Every one of a drone's seven control surfaces needs a lever through which its servo's pushrod turns it, so 280 are wanted a year. The lever is bonded into a slot in the surface's flat underside, 3.2 mm wide, 4.5 mm deep and 21 mm long, which starts 1.6 mm ahead of the hinge line; the hinge axis lies 6.5 to 8.2 mm above that underside. The rod's ball joint is 6 mm wide, sits against one side of the lever on an M3 screw and must pivot 19 mm below the underside, straight under the hinge; from there the rod runs forward and rises toward the underside at up to 10°. The surface swings up to 25° each way with at most 3 N m.

One lever serves all seven surfaces, so it should be a plain flat piece: 3 mm 6061, laser cut, with one tapped hole. The sheet's thickness fits the slot with 0.1 mm of glue on each side.

The rod force stays under 3 N m / (25.5 mm × cos 35°) = 144 N, which takes the lowest hinge together with the widest swing and the rod's slope of 10°. The lever widens from 8 mm at its tip to 18 mm at the surface. There the force bends it with 144 × 19 = 2,700 N mm, which is 17 MPa. The ball sits 4.5 mm to one side and adds a similar twist stress, so both are small for 6061.

The tang is 18 mm long and goes 4.4 mm deep, which spreads the load along soft material. The M3 thread is tapped into the lever itself and gets six turns, so no nut is needed on the far side. The tip's corners are rounded 3.5 mm.

The model, in CadQuery:

```python
"""Horn."""

import cadquery as cq

BOND = 0.1  # adhesive line between cut faces
HORN = (3, 18, 4.5, 19)  # thickness, tang's length, slot's depth, drop of its hole


def make_horn():
    thickness, tang, depth, drop = HORN
    return (
        cq.Workplane("XZ")
        .polyline([(0, depth - BOND), (0, -2), (-4.5, -drop + 4), (-4.5, -drop - 4.5), (3.5, -drop - 4.5), (tang, 0), (tang, depth - BOND)])
        .close()
        .extrude(thickness / 2, both=True)
        .edges("|Y").edges("<Z").fillet(3.5)
        .faces("<Y").workplane(origin=(0, 0, -drop))
        .hole(3)  # M3
    )


result = make_horn()
```
